A folding arm turns the swashplate of a helicopter rotor along with the mast. Its lower link needs an upper end, and that end is your part: two per aircraft, 240 a year.

At the top it hinges on an M3 screw, through two flanged ball bearings, 3 x 7 x 3 mm, with flanges 8.1 mm in diameter and 0.8 mm thick. With a 0.2 mm shim outside each inner ring and a 0.6 mm spacer ring between the two, the pair measures 7 mm between the faces it is clamped by. At the bottom it meets a bought ball-link eye, whose M3-threaded shank ends 17 mm from the ball. From hinge to ball must be 27 mm.

The hinge circles the mast at a radius of 28 mm and 1,200 rpm. That is about 440 m/s², so a 5 g link end pulls with 2.2 N. Allow 10 N in any direction. It rocks once a turn, and play here shows up as wobble in the swashplate.

Ten newtons is nothing for metal, so the bearings set the size and stiffness sets the material. It is milled from 7075, which holds a bearing seat and a small thread better than plastic would.

The eye is 11 mm across and 5 mm thick. Its 7.02 mm bore gives the bearings 0.02 mm for retaining compound and leaves a 2 mm wall. One bearing goes in from each side, and its flange rests on the eye's face, so the bore needs no shoulder and can be cut straight through.

The tail ends 10 mm below the hinge; with the link's 17 mm that makes the 27 asked for. It is 6 mm wide and takes an M3 stud on its centre line. The 5 mm thickness leaves 1 mm beside the thread, enough for this load.

Fillets of 2.6 mm join eye and tail, since the part is bent to and fro twenty times a second.

The part in CadQuery (millimetres):

```python
"""Knuckle. Upper end of a follower's link."""

import cadquery as cq

PIVOT_BEARING = (3, 7, 3, 4.3)
BOND = 0.02
KNUCKLE_L = 10
LINK_T = 5


def pivot_eye(length, tail):
    """An eye for two flanged bearings about y, with a tail along -z."""
    bore = (
        cq.Workplane("XZ")
        .circle((PIVOT_BEARING[1] + BOND) / 2)
        .extrude(LINK_T, both=True)
    )
    return (
        cq.Workplane("XZ")
        .circle(5.5)
        .extrude(LINK_T / 2, both=True)
        .union(cq.Workplane("XY").box(tail, LINK_T, length).translate((0, 0, -length / 2)))
        .edges("|Y")
        .edges(cq.selectors.BoxSelector((-4, -1, -5.6), (4, 1, -1)))
        .fillet(2.6)
        .cut(bore)
    )


tail_hole = cq.Workplane("XY", origin=(0, 0, -KNUCKLE_L)).circle(3 / 2).extrude(KNUCKLE_L)

result = pivot_eye(KNUCKLE_L, 6).cut(tail_hole)
```
